- The trough that stores liquid ice cream mix above a freezing cylinder. At least 10 litres, about 120 N when full.
- Datum: the axis and top of the 21.9 mm feed tube that is welded into its floor. The inside floor is level with the tube's top.
- Room from that axis: 55 mm to the left, 171 mm to the right, 289 mm forward, 78 mm back. Insulating foam needs a share of this at front and back.
- The mix stands up to 163 mm deep. A lid rests on the rim, 174 mm above the datum.
- Flat end plates are welded on at front and back.
- An 8 mm copper cooling tube is soldered under the floor and along the right wall.
- Mix at 0 to 5 °C, emptied and washed by hand.
- 300 a year.

Food contact, welding and daily washing call for 304 stainless. I use 1.2 mm sheet, bent into a U from one laser-cut blank, so there is no seam along the bottom. The two lower corners have a 20 mm inside radius that a hand and cloth can reach. Floor and right wall stay flat, so that the cooling tube lies against them.

The trough is 200 mm wide and 343 mm long. With the mix 163 mm deep it holds 197.6 x 163 x 343 mm less the corners, about 11 litres. Its centre lies 55 mm right of the feed tube, which leaves 10 mm free at the left and 16 mm at the right for the cooling tube and foam. The walls are 175 mm high from the underside, which brings the rim up to the lid.

The outlet is a 22.2 mm hole, 0.3 mm over the tube, 108 mm behind the middle. The floor is level, so the last film of mix has to be wiped towards the hole.

The part in FreeCAD (millimetres):

```python
"""Right hopper. Its origin is the middle of its underside, with the front toward -y; the feed tube's axis and top are at (-55, 108, 1.2)."""

import FreeCAD as App
import Part
from FreeCAD import Vector

THIN = 1.2
FREEZER_TOP = 1180
BARREL_X = (-55, 55)
NECK_D, NECK_Y, HOPPER_X, HOPPER_W, HOPPER_L, HOPPER_Y, HOPPER_Z = 22, 68, 110, 200, 343, -40, 1015
HOPPER_RIM = 10
HOPPER_H = FREEZER_TOP + HOPPER_RIM - HOPPER_Z


def block(width, length, bottom, r):
    """A box centred on the z axis, with its two long bottom edges rounded."""
    box = Part.makeBox(width, length, HOPPER_H, Vector(-width / 2, -length / 2, bottom))
    edges = [e for e in box.Edges if abs(e.CenterOfMass.z - bottom) < 0.001 and abs(e.CenterOfMass.y) < 0.001]
    return box.makeFillet(r, edges)


side = 1

outside = block(HOPPER_W, HOPPER_L, 0, 20 + THIN)
inside = block(HOPPER_W - 2 * THIN, HOPPER_L + 2, THIN, 20)  # runs out past both open ends
trough = outside.cut(inside)

hole = Part.makeCylinder((NECK_D + 0.2) / 2, THIN + 2, Vector(side * (BARREL_X[1] - HOPPER_X), NECK_Y - HOPPER_Y, -1))
trough = trough.cut(hole)

result = trough.removeSplitter()
Part.show(result)
```
